This bracket holds the idler at the far end of a 780 mm toothed belt and sets the belt's tension. The idler turns on a post, 9 mm across at its foot, with an M3 thread in that foot. The post's axis is 26 mm above a steel floor and points to the rear; the belt's middle is 15 mm behind the bracket's front plane. Both runs together pull the post sideways with about 40 N, parallel to that plane. The fitter must be able to slip the belt on and then tension it, with 3 mm of movement to either side along the belt. In the floor are two M4 threads, 21 mm behind the front plane and 13 mm to either side of the middle position. There is 50 mm of height. Quantity: 600 a year.

Tension calls for a sliding mount. The whole bracket slides, since a slot for the post would leave it held by one M3 screw's friction. Two slots in the foot, 4.5 mm wide with 6 mm between end centres, give the 3 mm each way. Two M4 screws then clamp the foot against the 40 N.

It is a single fold in 1.9 mm 5052, laser-cut with slots and hole in the flat. The pull runs parallel to the upright, the way sheet is stiffest, but 14 mm behind the middle of its thickness, so it also twists the upright with 40 x 14 = 560 N mm. Over the full width that makes about 10 MPa, far below the 160 MPa or so at which 5052-H32 yields, and leans the post by about 0.3 degrees, or 0.1 mm at the belt. The foot points to the rear under the belt, so the load stays above it.

The slots decide the width: 46 mm leaves 4.7 mm of metal outside their ends. The upright needs only one 3.4 mm hole at 26 mm and a flat seat for the 9 mm post, so it stops at 34 mm.

The part in FreeCAD (millimetres):

```python
"""Idler bracket. Slides in its slots to tension the X belt."""

import math

import FreeCAD as App
import Part
from FreeCAD import Vector

BOTH = (-1, 1)
ALU = 1.9
CLEAR = {2.5: 2.9, 3: 3.4, 4: 4.5}
FLOOR_Z = 9
X_BELT_Z = 35
BRACKET_FOOT = 27
IDLER_BRACKET = (40, 34)
TENSION = 6
BRACKET_SCREWS = [(-21, s * 13) for s in BOTH]  # beside the belt, where a key reaches them


def slot_cutter(x, y, length, d, depth):
    """A slot along y, with length between the centres of its ends."""
    r, h = d / 2, length / 2
    wire = Part.Wire([
        Part.LineSegment(Vector(x + r, y - h, 0), Vector(x + r, y + h, 0)).toShape(),
        Part.Arc(Vector(x + r, y + h, 0), Vector(x, y + h + r, 0), Vector(x - r, y + h, 0)).toShape(),
        Part.LineSegment(Vector(x - r, y + h, 0), Vector(x - r, y - h, 0)).toShape(),
        Part.Arc(Vector(x - r, y - h, 0), Vector(x, y - h - r, 0), Vector(x + r, y - h, 0)).toShape(),
    ])
    cutter = Part.Face(wire).extrude(Vector(0, 0, depth + 2))
    return cutter.translated(Vector(0, 0, -1))


size = IDLER_BRACKET
upright_holes = [(CLEAR[3], 0, 0)]
slot = TENSION

(width, height), bend = size, 2 * ALU
length = width + slot

# Side profile of the bent sheet
y0 = -length / 2
c = math.sqrt(0.5)
p1 = Vector(-BRACKET_FOOT, y0, 0)
p2 = Vector(-bend, y0, 0)
p3 = Vector(0, y0, bend)
p4 = Vector(0, y0, height)
p5 = Vector(-ALU, y0, height)
p6 = Vector(-ALU, y0, bend)
p7 = Vector(-bend, y0, ALU)
p8 = Vector(-BRACKET_FOOT, y0, ALU)
outer_mid = Vector(-bend + bend * c, y0, bend - bend * c)
inner_mid = Vector(-bend + ALU * c, y0, bend - ALU * c)
profile = Part.Wire([
    Part.LineSegment(p1, p2).toShape(),
    Part.Arc(p2, outer_mid, p3).toShape(),
    Part.LineSegment(p3, p4).toShape(),
    Part.LineSegment(p4, p5).toShape(),
    Part.LineSegment(p5, p6).toShape(),
    Part.Arc(p6, inner_mid, p7).toShape(),
    Part.LineSegment(p7, p8).toShape(),
    Part.LineSegment(p8, p1).toShape(),
])
angle = Part.Face(profile).extrude(Vector(0, length, 0))

# Round the free corners of the foot and the upright
corners = [e for e in angle.Edges
           if e.CenterOfMass.x < -BRACKET_FOOT + 0.01 and abs(e.CenterOfMass.y) > 1]
angle = angle.makeFillet(2, corners)
corners = [e for e in angle.Edges
           if e.CenterOfMass.z > height - 0.01 and abs(e.CenterOfMass.y) > 1]
angle = angle.makeFillet(3, corners)

for x, y in BRACKET_SCREWS:
    angle = angle.cut(slot_cutter(x, y, slot, CLEAR[4], ALU))
for d, y, z in upright_holes:
    start = Vector(-ALU - 1, y, X_BELT_Z - FLOOR_Z + z)
    angle = angle.cut(Part.makeCylinder(d / 2, ALU + 2, start, Vector(1, 0, 0)))

result = angle
Part.show(result)
```
